- First reduction wheel between a stepper motor and a robot joint.
- Belt: HTD 3M, 15 mm wide, from a flanged 14-tooth pulley 103.4 mm away. The reduction must be at least 8:1.
- It sits on a sleeve with a knurled seat Ø20.06, 15.8 mm long, against a shoulder.
- Torque: 10.3 N m at most, in both directions.
- Below, a floor plate lies 61 mm from the wheel's axis. Belt adjustment can lower the axis by 0.9 mm.
- Along the axis there are 19 mm between a fixed plate and the moving arm.
- Low inertia helps the motor to start.
- 120 wheels a year for an indoor machine.

The floor limits the diameter. With 126 teeth the belt's back would lie 60.2 + 0.85 = 61.0 mm from the axis and touch it. I take 120 teeth, which give 8.57:1 and leave 2.9 mm, or 2 mm at the lowest setting.

The wheel is turned from 6061. Round grooves are drilled and their tips milled to the HTD form. It is 16 mm wide for the 15 mm belt and has no flanges, because the motor pulley's flanges already guide the belt.

The hub keeps the full width, so the knurl grips along the whole seat, and has 6 mm of wall round the 20 mm bore. Between hub and rim a 9 mm deep ring pocket leaves a 7 mm web. Six 28 mm windows lighten the web and leave 6 mm between neighbours. Nearly 6 mm of rim stays under the grooves.

The part in CadQuery (millimetres):

```python
"""Large wheel."""

import math
import cadquery as cq

LEAD_IN = 0.5


class HTD3:
    pitch = 3
    land = 0.38  # from the pitch line in to the pulley's rim
    groove = 1.9  # diameter of the round groove
    sunk = 0.25  # the groove's middle under the rim
    tip = 0.25  # radius that flares the groove into the rim


LARGE_TEETH = 120
LARGE_W = 16
SLEEVE_SEAT = 20
WHEEL_WEB = 7
LARGE_POCKET, LARGE_WINDOWS = (16, 50), (34, 28)


def polar(radius, degrees):
    return radius * math.cos(math.radians(degrees)), radius * math.sin(math.radians(degrees))


def rim_radius(form, teeth):
    return form.pitch * teeth / (2 * math.pi) - form.land


def tip_angle(form, teeth):
    """From a groove's middle to the centre of the tip radius beside it, in degrees."""
    rim = rim_radius(form, teeth)
    groove, tip, between = rim - form.sunk, rim - form.tip, form.groove / 2 + form.tip
    return math.degrees(math.acos((groove ** 2 + tip ** 2 - between ** 2) / (2 * groove * tip)))


def arc(*points):
    return cq.Edge.makeThreePointArc(*[cq.Vector(p) for p in points])


def pulley_outline(form, teeth):
    rim, beside, edges = rim_radius(form, teeth), tip_angle(form, teeth), []
    step = 360 / teeth
    for k in range(teeth):
        middle = k * step
        groove = cq.Vector(*polar(rim - form.sunk, middle))
        tips, flanks = [], []
        for angle in (middle - beside, middle + beside):
            tip = cq.Vector(*polar(rim - form.tip, angle))
            outward, inward = tip.normalized(), (groove - tip).normalized()
            tips.append([tip + toward * form.tip for toward in (outward, (outward + inward).normalized(), inward)])
            flanks.append(tip + inward * form.tip)
        edges.append(arc(*tips[0]))
        edges.append(arc(flanks[0], polar(rim - form.sunk - form.groove / 2, middle), flanks[1]))
        edges.append(arc(*reversed(tips[1])))
        edges.append(arc(*[polar(rim, middle + angle) for angle in (beside, step / 2, step - beside)]))
    return cq.Wire.assembleEdges(edges)


def first_wheel(teeth, width):
    return (
        cq.Workplane("XY")
        .add(pulley_outline(HTD3, teeth))
        .toPending()
        .extrude(width)
        .faces(">Z")
        .workplane(origin=(0, 0, 0))
        .hole(SLEEVE_SEAT)
        .edges("%CIRCLE")
        .filter(lambda e: math.isclose(e.radius(), SLEEVE_SEAT / 2, abs_tol=1e-6))
        .chamfer(LEAD_IN)
    )


pocket = (
    cq.Workplane("XY")
    .workplane(offset=WHEEL_WEB)
    .circle(LARGE_POCKET[1])
    .circle(LARGE_POCKET[0])
    .extrude(LARGE_W - WHEEL_WEB)
)

windows = (
    cq.Workplane("XY")
    .polarArray(LARGE_WINDOWS[0], 0, 360, 6)
    .circle(LARGE_WINDOWS[1] / 2)
    .extrude(LARGE_W)
)

result = first_wheel(LARGE_TEETH, LARGE_W).cut(pocket).cut(windows)
```
